Upper half of the base of a small bench furnace. It carries the hot head's stand and houses mains parts. 3,000 a year. Datum: centre of the base at bench level, x to the user, z up, in mm.
- Cover meets it at z 12: 131 across, corners R25, sides bowed through 13°, lip 1.5 high and 1.4 inside. 2.9 tapping screws at (±30, ±45).
- Stand flange Ø35 × 2.5, top at z 49, on M3 inserts Ø4 × 6 at (0, ±13.5); 30 N down at x −94. Leads need a 28 × 14 slot, with a seal 3 wide squeezed to 1.2.
- Circuit board, top at z 21, screws at (±12, ±35).
- Panel centre (41.5, 0, 33.7), falling 36.5° to the user: oval film 47.5 × 38; switch for a 2.5 panel, hole Ø20.2, key 2.2, 8.5 downslope; 3 mm lamps 3.5 upslope, ±10 across.
- Inlet face x −58.5, body 27 × 19 from z 4.7; plug room 41 wide.
- Flame-retardant, wiped with ethanol, 60 °C.

Mains parts inside and ethanol outside lead to flame-retardant PC-ABS, injection moulded and drawn along z. The switch's clips want a 2.5 mm panel, so the general wall is 2.5 mm.

The dome narrows from 131 mm at the seam to 38 mm at the top, which lets it leave the mould. A hood with drafted sides covers the inlet, and a notch behind it takes the plug.

The flange sits in a recess, flush with the top, on a 3 mm ledge. Tipping about its edge, it pulls 30 × (94 − 17.5)/17.5 = 131 N, or 66 N on each insert. The inserts stand in Ø8 bosses with closed ends, so no drip passes them. The seal lies in its own 1.2 mm recess round the slot.

Screw bosses are Ø6 and cored deep, to limit sink marks. Behind the panel, each lamp has a seat 4 mm below the face. The lamp holes are square to the slope and are drilled after moulding.

The model, in build123d:

```python
"""Shell."""

from functools import cache
from math import atan2, comb, cos, radians, sin, sqrt, tan
from build123d import *

PILOT, BOSS_D = 2.3, 6  # for 2.9 tapping screws
FOOT_H = 3
SEAM, TOP, HALF, CORNER = 12, 49, 65.5, 25
SIDE_ARC = 6.5  # half the angle through which each side of the base bulges
DOME = [(SEAM, HALF, CORNER), (23, 65, CORNER), (45.5, 33.5, 29), (TOP, 19, 18.5)]  # control rows: height, half width, corner
WALL, DRAFT, LIP_H, ROOT = 2.5, 1.5, 1.5, 0.7
FLOOR = FOOT_H + WALL
POD_W, POD_BACK, POD_EDGE, POD_SLOPE = 36, -58.5, 26, 27
BAY_W = 41  # room for the cord's plug
INLET_W, INLET_H, INLET_SEAT = 27, 19, FLOOR - 0.8  # body of an IEC 60320 C14 inlet, let into the floor
CASE_SCREWS = [(x, y) for x in (-30, 30) for y in (-45, 45)]
BOARD_TOP = 21
BOARD_SCREWS = [(x, y) for x in (-12, 12) for y in (-35, 35)]
PANEL_SLOPE = 36.5
PANEL = Pos(41.5, 0, 33.7) * Rot(0, PANEL_SLOPE, 0)
OVAL_L, OVAL_W = 47.5, 38
SWITCH_X = 8.5
SWITCH_HOLE = 20.2
KEY_W = 2.2
LAMP_X, LAMP_Y, LAMP_HOLE = -3.5, 10, 3.2
LAMP_SEAT = 4
PLATE_T = 2.5
FLANGE_D, FLANGE_SCREW_Y, FLANGE_SEAT = 35, 13.5, TOP - PLATE_T
LEDGE, INSERT_D, INSERT_L = FLANGE_SEAT - 3, 4, 6  # the flange bears on two brass inserts in blind bosses
OPENING_L = 28
OPENING_W = 14
SEAL_W = 3
SEAL_RECESS = 1.2


def plan(half, corner):
    """A square with bulged sides and round corners."""
    a = radians(SIDE_ARC)
    c = (half - corner) / (1 + tan(a / 2))
    x, y, d = c + corner * cos(a), c + corner * sin(a), c + corner / sqrt(2)
    quarter = [Edge.make_three_point_arc((x, -y), (half, 0), (x, y)), Edge.make_three_point_arc((x, y), (d, d), (y, x))]
    return Face(Wire([edge.rotate(Axis.Z, 90 * k) for k in range(4) for edge in quarter]))


def dome_row(t):
    return [sum(comb(3, i) * t**i * (1 - t) ** (3 - i) * row[k] for i, row in enumerate(DOME)) for k in range(3)]


@cache
def dome(inset=0):
    with BuildPart() as p:
        for k in range(9):
            (z, half, corner), (z1, half1, _) = dome_row(k / 8), dome_row(k / 8 + 0.001)
            lean = atan2(half - half1, z1 - z) if k else 0
            with BuildSketch(Plane.XY.offset(z - inset * sin(lean))):
                add(plan(half - inset * cos(lean), corner - inset * cos(lean)))
        loft()
    return p.part


def pod(inset=0):
    """The hood over the mains inlet."""
    with BuildPart() as p:
        with BuildSketch(Plane.XY.offset(SEAM)), Locations((POD_BACK + 10, 0)):
            Rectangle(30, POD_W - 2 * inset)
        extrude(amount=TOP, taper=DRAFT)
        split(bisect_by=Plane(Pos(POD_BACK, 0, POD_EDGE) * Rot(0, -POD_SLOPE, 0)).offset(-inset), keep=Keep.BOTTOM)
    return p.part


def bay(grow, height):
    """The notch behind the inlet, from the seam up or down."""
    with BuildPart() as p:
        with BuildSketch(Plane.XY.offset(SEAM)), Locations((POD_BACK - 10, 0)):
            RectangleRounded(20 + 2 * grow, BAY_W + 2 * grow, 1.5 + grow)
        extrude(amount=height, taper=-1)
    return p.part


def band(inset, height, draft=DRAFT):
    """The base's outline, from the seam up or down."""
    with BuildPart() as p:
        with BuildSketch(Plane.XY.offset(SEAM)):
            add(plan(HALF - inset, CORNER - inset))
        extrude(amount=height, taper=draft)
        add(bay(inset, 2 * height), mode=Mode.SUBTRACT)
    return p.part


def window(z, height):
    """Half of the inlet's seat: shell and cover close round it."""
    with BuildPart() as p:
        with BuildSketch(Plane.XY.offset(z)), Locations((POD_BACK + 7.5, 0)):
            Rectangle(21, INLET_W + 0.2)
        extrude(amount=height, taper=-1)
    return p.part


def oval_dish(grow, depth):
    """The panel's recess, flared so that it leaves the mould."""
    with BuildPart() as p:
        for z, long, wide in ((-depth, 0, 0), (7 - depth, 5.6, 1.2)):
            with BuildSketch(Plane(PANEL).offset(z)):
                Ellipse(OVAL_L / 2 + grow + long, OVAL_W / 2 + grow + wide)
        loft()
    return p.part


def switch_hole():
    with BuildSketch() as s, Locations((SWITCH_X, 0)):
        Circle(SWITCH_HOLE / 2)
        with Locations((-SWITCH_HOLE / 2, 0)):
            Rectangle(1.6, KEY_W)
    return s.sketch


def opening(grow):
    """The way through the ledge under the flange, for the leads and earth studs."""
    return SlotOverall(OPENING_L + 2 * grow, OPENING_W + 2 * grow, mode=Mode.PRIVATE)


FLANGE_SCREWS = [Pos(0, y, FLANGE_SEAT) for y in (-FLANGE_SCREW_Y, FLANGE_SCREW_Y)]
LAMPS = [PANEL * Pos(LAMP_X, y) for y in (-LAMP_Y, LAMP_Y)]
UP, DOWN = (Align.CENTER, Align.CENTER, Align.MIN), (Align.CENTER, Align.CENTER, Align.MAX)


@cache
def shell_outside():
    with BuildPart() as p:
        add(dome())
        add(pod())
        add(bay(0, 20), mode=Mode.SUBTRACT)
        add(oval_dish(0.15, 0), mode=Mode.SUBTRACT)
        with BuildSketch(Plane.XY.offset(FLANGE_SEAT)):
            Circle(FLANGE_D / 2 + 0.25)
        extrude(amount=2 * PLATE_T, taper=-DRAFT, mode=Mode.SUBTRACT)
        with BuildSketch(Plane.XY.offset(FLANGE_SEAT - SEAL_RECESS)):
            add(opening(SEAL_W + 0.2))
        extrude(amount=SEAL_RECESS, taper=-DRAFT, mode=Mode.SUBTRACT)
        with Locations(*FLANGE_SCREWS):
            Hole(INSERT_D / 2, INSERT_L + 1)
    return p.part


@cache
def shell_room():
    """The hollow under the shell"""
    with BuildPart() as p:
        add(dome(WALL))
        add(pod(WALL))
        add(bay(WALL, 20), mode=Mode.SUBTRACT)
        add(band(WALL / 2, LIP_H + 0.2, 5))
        add(window(INLET_SEAT + INLET_H + 0.2, SEAM - INLET_SEAT - INLET_H - 0.2))
        add(bay(0, 20), mode=Mode.SUBTRACT)
        add(oval_dish(1, WALL), mode=Mode.SUBTRACT)
        with Locations(*[lamp * Pos(0, 0, -LAMP_SEAT) for lamp in LAMPS]):
            Cone(2.6, 4.2, 2, align=UP, mode=Mode.SUBTRACT)
        # Ledge under the flange, and its bosses for the inserts
        with BuildSketch(Plane.XY.offset(LEDGE)):
            Circle(FLANGE_D / 2 + 1)
        extrude(amount=TOP - LEDGE, taper=-30, mode=Mode.SUBTRACT)
        with Locations(*FLANGE_SCREWS):
            Cone(INSERT_D - 0.2, INSERT_D, INSERT_L + 2.5, align=DOWN, mode=Mode.SUBTRACT)
        with BuildSketch(Plane.XY.offset(FLANGE_SEAT - SEAL_RECESS)):
            add(opening(0))
        extrude(amount=-3, taper=-DRAFT)
        # Bosses for the cover, cored up to the wall, and for the board, cored about 1 mm into it
        for places, z, depth in ((CASE_SCREWS, SEAM, 18), (BOARD_SCREWS, BOARD_TOP, 18.5)):
            with Locations(*[(x, y, z) for x, y in places]):
                Cone(BOSS_D / 2, BOSS_D / 2 + 0.3, 30, align=UP, mode=Mode.SUBTRACT)
            fillet([e for e in p.edges(Select.LAST) if e.geom_type == GeomType.BSPLINE], ROOT)
            with Locations(*[(x, y, z) for x, y in places]):
                Cone(PILOT / 2 + 0.05, PILOT / 2 - 0.12, depth, align=UP)
    return p.part


with BuildPart() as p:
    add(shell_outside())
    add(shell_room(), mode=Mode.SUBTRACT)
    with BuildSketch(Plane(PANEL)):
        add(switch_hole())
    extrude(amount=WALL + 1, both=True, mode=Mode.SUBTRACT)
    with Locations(*LAMPS):
        Hole(LAMP_HOLE / 2, LAMP_SEAT + 1)

result = p.part
```
